Two of these, identical, close round a 25 mm chromed post and hold one corner of a garment rack's shelf at a chosen height. The post has round ring grooves, 1.25 mm in radius and 0.35 mm deep, every 25.4 mm; the shelf brings a steel collar, 40 mm tall, whose bore narrows upward from 30.6 to 28.5 mm at 1.5 degrees a side and whose lower edge must come to rest 22 mm below the centre of the groove in use. A pair carries 205 N down into the post, has to stay on by itself until the shelf arrives, must show the owner which end goes up, and is used in dry rooms; 840,000 halves a year.

At this number one mould has to serve both sides, so each half has a tongue and a notch on either edge, placed to meet a copy turned half round. It is moulded in ABS.

The tongues reach 2.4 mm past the post's middle. That makes a 0.23 mm undercut: enough to snap on, and small enough to spring off the core without slides.

Outside, the half matches the collar's 1.5 degrees. The wall runs from 3.0 mm at the bottom to 2.0 mm below the top chamfer. That chamfer, 1 x 3 mm, catches a collar that comes down nearly 2 mm off centre. The 24.94 mm bore lets the wedged collar squeeze the plastic onto the post.

The bead, 28 mm up, sits 0.28 mm deep in the groove. Without help from friction it bears 205 N / 22 mm² = 9 MPa. A sunk arrow points to the upper end, and a 0.4 mm gap between the halves leaves room to close.

CAD program (FreeCAD, mm):

```python
"""Sleeve half."""

from math import radians, tan
import FreeCAD as App
import Part
from FreeCAD import Vector

TUBE_D = 25
GROOVE_R = 1.25
GROOVE_DEPTH = 0.35
DRAFT = 1
TAPER = 1.5  # degrees a side, sleeve and collar alike
SLEEVE_D = 31
SLEEVE_L, SLEEVE_GAP = 44, 0.4
SQUEEZE = 0.03  # of the sleeve's wall on post and collar, once it is wedged
SLEEVE_BORE = TUBE_D - 2 * SQUEEZE
BEAD_Z, BEAD_R, BEAD_H = 28, GROOVE_R - 0.25, GROOVE_DEPTH - 0.1  # clears the groove's root and edges
SLEEVE_LEAD, SLEEVE_LEAD_L = 1, 3  # guides the collar on
ARROW_Z, ARROW_W, ARROW_L, ARROW_DEPTH = 15, 5, 8, 0.5  # points to the end that goes up
TONGUE_ZS, TONGUE_W, TONGUE_L, NOTCH_W = (10, 20), 7, 2.6, 7.4  # the tongues reach past the post's middle and snap on


def sleeve_r(z):
    return SLEEVE_D / 2 - z * tan(radians(TAPER))


bore, edge, lead = SLEEVE_BORE / 2, SLEEVE_GAP / 2, SLEEVE_L - SLEEVE_LEAD_L


def polygon_face(points):
    return Part.Face(Part.makePolygon(points + points[:1]))


def trapezoid(z, width, length, angle, side):
    """A block on one side of XZ, its wide end on the half's edge, narrowing along x."""
    inset = abs(length) / tan(radians(angle))
    return polygon_face([
        Vector(edge, 0, z - width / 2),
        Vector(edge + length, 0, z - width / 2 + inset),
        Vector(edge + length, 0, z + width / 2 - inset),
        Vector(edge, 0, z + width / 2),
    ]).extrude(Vector(0, side * SLEEVE_D, 0))


sleeve = polygon_face([
    Vector(bore, 0, 0),
    Vector(sleeve_r(0), 0, 0),
    Vector(sleeve_r(lead), 0, lead),
    Vector(sleeve_r(SLEEVE_L) - SLEEVE_LEAD, 0, SLEEVE_L),
    Vector(bore, 0, SLEEVE_L),
]).revolve(Vector(0, 0, 0), Vector(0, 0, 1), 360)
bead = Part.makeTorus(bore - BEAD_H + BEAD_R, BEAD_R, Vector(0, 0, BEAD_Z))

# turned so that the seams fall in the half that is cut away
sleeve = sleeve.fuse(bead).rotated(Vector(0, 0, 0), Vector(0, 0, 1), 180)

# one half, its ends drafted, with a tongue and a notch on each edge
blocks = []
for side, (tongue_z, notch_z) in ((1, TONGUE_ZS), (-1, TONGUE_ZS[::-1])):
    blocks.append(
        trapezoid(SLEEVE_L / 2, SLEEVE_L, SLEEVE_D, 90 - DRAFT, side)
        .fuse(trapezoid(tongue_z, TONGUE_W, -TONGUE_L, 85, side))
        .cut(trapezoid(notch_z, NOTCH_W, TONGUE_L, 85, side))
    )
envelope = blocks[0].fuse(blocks[1]).removeSplitter()

arrow_x = sleeve_r(ARROW_Z) - ARROW_DEPTH
arrow = polygon_face([
    Vector(arrow_x, -ARROW_W / 2, ARROW_Z),
    Vector(arrow_x, ARROW_W / 2, ARROW_Z),
    Vector(arrow_x, 0, ARROW_Z + ARROW_L),
]).extrude(Vector(2 * ARROW_DEPTH, 0, 0))

result = sleeve.common(envelope).cut(arrow)
Part.show(result)
```
